A balance's stainless pan, 1.21 mm thick, needs a mount that holds its underside 11.3 mm above the rim of a plastic cup, 52 mm across, with an M48 × 1.5 thread 8.5 mm deep inside the rim. Loose balancing discs of 41 mm lie in the cup and must be reachable with the pan off. The pan carries 25.6 N up to 40 mm off centre and is wiped with a damp cloth after salt spills; 20,000 mounts are needed a year.

The mount is a ring between a thread and a thin sheet. Stainless 304 matches the pan, so the two can be welded from below and leave the top smooth. It is turned from tube, which wastes little on a ring with a 43.6 mm bore. It unscrews together with the pan, which opens the way to the discs.

The lower end carries the M48 × 1.5 thread and enters the cup by 7.5 mm, 1 mm short of the end of its thread. A relief 2.5 mm long under the shoulder lets the thread run out and the shoulder seat flat on the rim. The shoulder is 50.8 mm across, just inside the cup's 52 mm.

A load 40 mm off centre lies outside the shoulder's 25.4 mm radius, so the far side tries to lift. The thread holds it down. Above the shoulder the wall is 3.6 mm, which gives the weld a broad edge.

The model, in OpenSCAD:

```openscad
// Hub, the pan's mount. z points up; the cup's rim lies at z = 28 (CUP_Z), not at the origin, and PAN_Z is the pan's top.

$fn = 96;

PAN_Z = 40.5;
PAN_T = 1.21;
CUP_Z = 28;
HUB_D = 50.8;
HUB_BORE = 43.6;
HUB_THREAD = 48;
HUB_IN = 7.5;

module hub_profile() {
    r = HUB_THREAD / 2;
    top = PAN_Z - PAN_T;
    end = CUP_Z - HUB_IN;

    polygon([
        [HUB_BORE / 2, end],
        [r - 1, end],
        [r, end + 1],
        [r, CUP_Z - 2.5],
        [r - 1, CUP_Z - 2.5],
        [r - 1, CUP_Z],
        [HUB_D / 2, CUP_Z],
        [HUB_D / 2, top],
        [HUB_BORE / 2, top]
    ]);
}

rotate_extrude()
    hub_profile();
```
